The body of a bench-top tightening controller, open at both ends. x and y count from its middle, z forward from the back plate.

- Plastic front: opening 141.8 × 257.6 mm, rim at z 130, 10 mm of overlap; M3 screws at x ±45, z 135, top and bottom.
- Back plate: M4 screws at x ±63, y ±121.
- Stand: two cheeks, 143 mm apart. On each side an M5 pivot screw at y −40.6, z 41.4 needs 7 mm of thread; an M5 clamping knob goes in at y −120.8, z 30.2.
- Underside (x, z): M24 at −16, 108; M20 at 47, 112; M12 at −26, 50 and −2, 24; an M4 earth stud at 45, 50.
- Inside: boards up to 120 mm wide.
- It must stand firm when the display is pressed, and be earthed.
- 2,000 a year.

The section is the same from back to front, and threads are wanted at its corners and sides. An extrusion gives both without a weld. It is 6063-T6, 143 × 259 mm with 4 mm walls, sawn to 140 mm.

Round ports, 11 mm across, run along the four corners and take the back plate's M4 threads. The lower two do a second job: the knobs' M5 threads run from the side through wall and port, 14 mm deep. The pivots lie where there is only wall, so a rib there makes it 7.5 mm thick and gives their screws full thread.

An extrusion's outside varies too much for a neat fit with the moulded front. So the last 10 mm are milled down by 1 mm all round, to 141 × 257 mm, which leaves 0.3 to 0.4 mm a side. The wall there is still 3 mm, six turns for an M3 screw. The cable openings and the earth stud's hole go straight through the 4 mm underside.

CAD program (build123d, mm):

```python
"""Controller case. Here z = 0 is the controller's face, and the back plate, from which the brief counts z, meets the case at z = -160."""

import math
from build123d import *

PITCH = {2: 0.4, 2.5: 0.45, 3: 0.5, 4: 0.7, 5: 0.8, 6: 1, 8: 1.25}
CLEAR = {2: 2.4, 2.5: 2.9, 3: 3.4, 4: 4.5, 5: 5.5, 6: 6.6, 8: 8.5}
CONTROLLER_AT, CONTROLLER_TURN, CONTROLLER_LEAN = (547, -1002, 125), -19.5, 8
FRONT = (160, 262)
FRONT_DEPTH = 30
BOX = (143, 259)
BOX_CORNER = 6
BOX_WALL = 4
BOX_Z = (-160, -20)
BOX_STEP = 1  # milled off all round where the front goes over, as the extrusion's own size strays too far
BOX_PORTS = [(x * (BOX[0] / 2 - 8.5), y * (BOX[1] / 2 - 8.5)) for x in (-1, 1) for y in (-1, 1)]
FRONT_SCREW_X, FRONT_SCREW_Z = 45, -25
OUTLETS = {"tool": (-16, -52, 24), "mains": (-26, -110, 12), "stop": (-2, -136, 12), "net": (47, -48, 20)}  # in the underside: x, z, thread
CASE_STUD = (45, -110)
PIVOT_RIB, KNOB_THREAD = (7.5, 16), 14  # ribs give the pivot screws their thread, and the lower screw ports the knobs theirs
STAND_BACK = 130
PIVOT_Z = 198
KNOB_Z = 117
UP = (Align.CENTER, Align.CENTER, Align.MIN)
DOWN = (Align.CENTER, Align.CENTER, Align.MAX)


def above(z):
    return Plane.XY.offset(z)


def holes(plane, points, d, depth):
    """Holes that go from a plane against its normal; with a negative depth, along it."""
    with Locations(plane), Locations(*points):
        Cylinder(d / 2, abs(depth), align=DOWN if depth > 0 else UP, mode=Mode.SUBTRACT)


def tapped(plane, points, size, depth):
    """Blind threads, drilled three pitches deeper."""
    holes(plane, points, size, depth)
    holes(plane, points, size - PITCH[size], depth + math.copysign(3 * PITCH[size], depth))


def pad(plane, points, size, corner=0):
    """A sketch of rectangles, with round corners if a radius is given."""
    with BuildSketch(plane) as sketch, Locations(*points):
        RectangleRounded(*size, corner) if corner else Rectangle(*size)
    return sketch.sketch


CENTRE = [(0, 0)]


def box_side(y, offset=0):
    """The case's top (y = 1) or underside (y = -1); the plane's x is the case's."""
    return Plane((0, y * (BOX[1] / 2 + offset), 0), (1, 0, 0), (0, y, 0))


def case_section():
    with BuildSketch(above(BOX_Z[0])) as section:
        RectangleRounded(*BOX, BOX_CORNER)
        RectangleRounded(BOX[0] - 2 * BOX_WALL, BOX[1] - 2 * BOX_WALL, BOX_CORNER - BOX_WALL, mode=Mode.SUBTRACT)
        with Locations(*BOX_PORTS):
            Circle(5.5)
        with GridLocations(BOX[0] - 12, BOX[1] - 12, 2, 2):
            Rectangle(5, 5)
        with Locations(*[(side * (BOX[0] - PIVOT_RIB[0]) / 2, round(CASE_PIVOT[0])) for side in (-1, 1)]):
            Rectangle(*PIVOT_RIB)
    return section.sketch


def case_spigot():
    return pad(above(-FRONT_DEPTH), CENTRE, (BOX[0] - 2 * BOX_STEP, BOX[1] - 2 * BOX_STEP), BOX_CORNER - BOX_STEP)


def spin(angle):
    return Rot(0, 0, angle)


STAND = Pos(*CONTROLLER_AT[:2], 0) * spin(CONTROLLER_TURN) * Pos(0, STAND_BACK, 0)
CONTROLLER = Pos(*CONTROLLER_AT) * spin(CONTROLLER_TURN) * Rot(90 - CONTROLLER_LEAN, 0, 0) * Pos(0, FRONT[1] / 2, 0)


def at(frame, *point):
    return [round(v, 4) for v in (frame * Pos(*point)).position]


CASE_PIVOT, CASE_KNOB = (tuple(at(CONTROLLER.inverse() * STAND, 0, 0, z)[1:]) for z in (PIVOT_Z, KNOB_Z))

with BuildPart() as case:
    extrude(case_section(), BOX_Z[1] - BOX_Z[0])
    extrude(pad(above(-FRONT_DEPTH), CENTRE, FRONT) - case_spigot(), FRONT_DEPTH, mode=Mode.SUBTRACT)
    tapped(above(BOX_Z[0]), BOX_PORTS, 4, -10)
    for y in (-1, 1):
        holes(box_side(y), [(x, -y * FRONT_SCREW_Z) for x in (-FRONT_SCREW_X, FRONT_SCREW_X)], 3, BOX_WALL)
    for x, z, thread in OUTLETS.values():
        holes(box_side(-1), [(x, z)], thread, BOX_WALL)
    holes(box_side(-1), [CASE_STUD], CLEAR[4], BOX_WALL)
    holes(Plane.YZ.offset(BOX[0] / 2), [CASE_PIVOT], 5, BOX[0])
    for side in (-1, 1):
        holes(Plane.YZ.offset(side * BOX[0] / 2), [CASE_KNOB], 5, side * KNOB_THREAD)

result = case.part
```
